- Encloses the encoder at the back of a motor against coolant mist and knocks.
- Datum: the motor's flat rear face, 94 mm across.
- A round neck of 67.4 mm stands on it, with an O-ring of 2 mm cord in a 65 mm groove, 2 to 4.7 mm from the datum.
- Three posts with M3 threads end 59 mm from the datum, on a 57 mm circle at 120 degrees. The cover must rest on them.
- The circuit board inside is 66 mm across.
- A cable leaves sideways, midway between two of the posts and 48.5 mm from the datum, through a grommet for a 10.5 mm hole in a 1 mm panel. A plug for a 14 mm hole sits on the axis.
- It comes off for service.
- Up to about 100 °C.
- 6,000 a year.

A deep round cup with one closed end suits drawing. In 1 mm DC01 it takes a blank of about 145 mm, 2.1 times the cup's diameter, so it is drawn in two steps, then trimmed and pierced. Paint protects it.

The outside is 70 mm and the bore 68 mm. That clears the board by 1 mm and squeezes the O-ring from 2 to 1.5 mm. The mouth is turned out to 69.2 mm over 1.6 mm, at about 20 degrees, so it passes over the ring's free 69 mm without cutting it.

At 59.2 mm long, the cup stops 0.8 mm short of the motor's face. Its end therefore always seats on the three posts, and the O-ring seals on the bore, not at the rim. The screw holes are 3.4 mm, and the closed end has a 3 mm outside radius.

The part in FreeCAD (millimetres):

```python
"""Cover. It is drawn with its rim at z = 0, which lies 0.8 behind the motor's rear face, and its closed end up.

BRAKE_TO, COVER_END and GROMMET_AT are distances from the motor's front flange; BRAKE_TO is the rear face.
"""

import math
import FreeCAD as App
import Part
from FreeCAD import Vector

CLEAR = {3: 3.4, 4: 4.5, 6: 6.6}
SHEET = 0.5
FULL_SHEETS = 82
CORE_FROM = 27
CORE_TO = CORE_FROM + FULL_SHEETS * SHEET
REAR_LENGTH = 32
BRAKE_LENGTH = 32
BRAKE_FROM = CORE_TO + REAR_LENGTH
BRAKE_TO = BRAKE_FROM + BRAKE_LENGTH
COVER_D, COVER_T, COVER_EDGE, COVER_END, COVER_GAP = 70, 1, 3, 192, 0.8
COVER_LENGTH = COVER_END - BRAKE_TO - COVER_GAP
COVER_MOUTH, COVER_LEAD_IN = 69.2, 1.6  # 20 degrees, over the O-ring (ISO 3601-2)
POST_CIRCLE, POST_ANGLE = 57, 30
PLUG_HOLE = 14
GROMMET_HOLE = 10.5
GROMMET_AT = COVER_END - 11.5


def polar(circle, degrees):
    return circle / 2 * math.cos(math.radians(degrees)), circle / 2 * math.sin(math.radians(degrees))


def pattern(circle, count, first=0):
    return [polar(circle, first + 360 * k / count) for k in range(count)]


POSTS = pattern(POST_CIRCLE, 3, POST_ANGLE)


def cover_form(inset):
    """The cup's solid form, from the rim at z = 0, smaller by inset."""
    length = COVER_LENGTH - inset
    form = Part.makeCylinder(COVER_D / 2 - inset, length)
    top_edges = [e for e in form.Edges if e.CenterOfMass.z > length - 0.01]
    return form.makeFillet(COVER_EDGE - inset, top_edges)


COVER_HOLE_AT = GROMMET_AT - BRAKE_TO - COVER_GAP

cover = cover_form(0).cut(cover_form(COVER_T))
cover = cover.cut(Part.makeCone(COVER_MOUTH / 2, COVER_D / 2 - COVER_T, COVER_LEAD_IN))

holes = [Part.makeCylinder(PLUG_HOLE / 2, COVER_LENGTH)]
for x, y in POSTS:
    holes.append(Part.makeCylinder(CLEAR[3] / 2, COVER_LENGTH, Vector(x, y, 0)))
holes = [hole.translated(Vector(0, 0, COVER_LENGTH / 2)) for hole in holes]
holes.append(Part.makeCylinder(GROMMET_HOLE / 2, 3 * COVER_T, Vector(0, COVER_D / 2, COVER_HOLE_AT), Vector(0, -1, 0)))
for hole in holes:
    cover = cover.cut(hole)

result = cover
Part.show(result)
```
